The Doppler log hangs out of the robot's belly like a thick coin. Give it a fairing, so that the water flows past smoothly and slings don't catch its edge.

Measure from the log's centre and the hull axis. The hull is a 100 mm radius cylinder here. The log is 114 across, its rim bevelled by 6 at 45°, and its face lies 114 below the axis; its four beams leave from within 42 of its centre, tilted 20° outward, and need a clear view. The tilted transducers stand up to 5.5 below the face. The hull has four M3 holes, 45 ahead and 45 behind, at 120° to either side of the top.

On the starboard side a trim strip reaches down to 2 below the axis, from 59 to 101 behind. Drag is about 25 N at 5 knots. The fairing floods. 20 a year.

No pressure acts on it, so shape decides. PA12 from the powder bed gives a large curved shell without tooling, and paint keeps the sun off.

It wraps the flanks at a radius of 120. A belly of the same radius would leave the log's flat face up to 5 mm proud at its sides, where a sling can touch it. So the belly is filled out flat round the hole, 121 below the axis and to 62 from the log's centre, and slopes from there at 60° into the flanks and ends. The face lies 7 mm inside all round, and the transducers 1.5; at 120 they would have 0.5, and the powder bed's tolerance of 0.3% can take 0.4 of that. The fill adds about 11 cm² to the 63 of the fairing's front, so at the same drag coefficient the 25 N become about 29, or 7 a screw. The hole is 115, half a millimetre clear all round. The beams spread only about 2.5 mm over those 7, from 42 to 44.5, well inside the hole's 57.5.

It is 180 long. Over the last 30 at each end it curves down to a 2 mm edge, the only square step that flow and rope meet there. The flanks end 7 below the axis with sloping shoulders, under the trim strip.

The four screw heads sit 12.5 deep, on 7.5 mm of nylon, so none stands proud.

The part in build123d (millimetres):

```python
"""Log fairing."""

from collections import namedtuple
from build123d import *

Turned = namedtuple("Turned", "outside inside grooves", defaults=((), ()))
Drilling = namedtuple("Drilling", "place d depth thread pitch sink flat reamed", defaults=(0, 0, 0, False, False))
CLEAR = {3: 3.4, 4: 4.5, 5: 5.5, 6: 6.6}


def radial(angle, y, r, side=0):
    """A place whose z points out of the hull."""
    return Rot(0, angle, 0) * Pos(side, y, r)


def under(x, y, z):
    """A place whose z points down."""
    return Pos(x, y, z) * Rot(0, 180, 0)


def drilled(places, d, depth, **more):
    return [Drilling(p, d, depth, **more) for p in places]


HULL_R = 100
LOG_D = 114
FAIRING_R, FAIRING_L, FAIRING_RAMP, FAIRING_TOP, FAIRING_SEAT = 120, 180, 30, -7, 107.5
FAIRING_POINTS = [(a, y) for a in (120, 240) for y in (-45, 45)]
BELLY_Z, BELLY_R, BELLY_RISE, BELLY_FLARE = -121, 62, 40, 23  # a flat round the hole keeps slings off the log's edge, and slopes at 60 degrees into flanks and ends
ON = (Align.CENTER, Align.CENTER, Align.MIN)
CUT = Mode.SUBTRACT


def across(y):
    """A sketch plane across the hull, in x and z. It extrudes ahead."""
    return Plane.XZ.offset(-y)


def contour(points):
    for a, b in zip(points, points[1:]):
        if len(b) > 2:
            RadiusArc(a[:2], b[:2], -b[2])
        else:
            Line(a[:2], b)


def half_section(shape, plane=Plane.XY):
    """The half section of a turned shape: on XY for pieces along the hull, on XZ for upright ones."""
    inside = shape.inside or [(0, shape.outside[0][1]), (0, shape.outside[-1][1])]
    with BuildSketch(plane) as half:
        with BuildLine():
            contour([inside[0], *shape.outside, inside[-1][:2]])
            contour(inside)
        make_face()
        for start, end, floor, top in shape.grooves:
            with Locations(((floor + top) / 2, (start + end) / 2)):
                Rectangle(abs(top - floor), end - start, mode=CUT)
    return half.sketch


def hull_cut(r=HULL_R):
    """Hollows a foot or saddle to the hull's curve."""
    Cylinder(r, 1000, rotation=(90, 0, 0), mode=CUT)


def drill(holes):
    """Cuts holes into the piece that is being built; threads are plain, at their major diameter."""
    cutters = []
    for h in holes:
        r, core, lip = h.d / 2, (h.d - h.pitch) / 2, max(h.sink, h.d) / 2
        points = [(0, 0.4), (lip, 0.4)] + [(lip, 0), (r, r - lip)] * bool(h.sink) + [(r, -h.thread), (core, -h.thread)] * bool(h.thread)
        points += [(core, -h.depth), (0, -h.depth - (0 if h.flat else 0.6 * core))]
        cutters.append(h.place * Solid.revolve(Face(Wire.make_polygon([(x, 0, z) for x, z in points])), 360, Axis.Z))
    add(cutters, mode=CUT)


end, flat = FAIRING_L / 2, FAIRING_L / 2 - FAIRING_RAMP
with BuildPart() as fairing:
    revolve(half_section(Turned([(HULL_R + 2, -end), (FAIRING_R, -flat, 35), (FAIRING_R, flat), (HULL_R + 2, end, 35)])), Axis.Y)
    with Locations((0, 0, BELLY_Z)):
        Cone(BELLY_R, BELLY_R + BELLY_FLARE, BELLY_RISE, align=ON)  # flat belly round the log
    hull_cut()
    with BuildSketch(across(0)):  # sloping shoulders
        Polygon((-130, FAIRING_TOP - 26), (-HULL_R - 1, FAIRING_TOP), (HULL_R + 1, FAIRING_TOP), (130, FAIRING_TOP - 26), (130, 130), (-130, 130), align=None)
    extrude(amount=FAIRING_L, both=True, mode=CUT)
    drill(drilled([under(0, 0, BELLY_Z)], LOG_D + 1, 50, flat=True))
    with Locations([radial(a, y, FAIRING_R) for a, y in FAIRING_POINTS]):
        CounterBoreHole(CLEAR[3] / 2, 3.5, FAIRING_R - FAIRING_SEAT, 25)

result = fairing.part
```
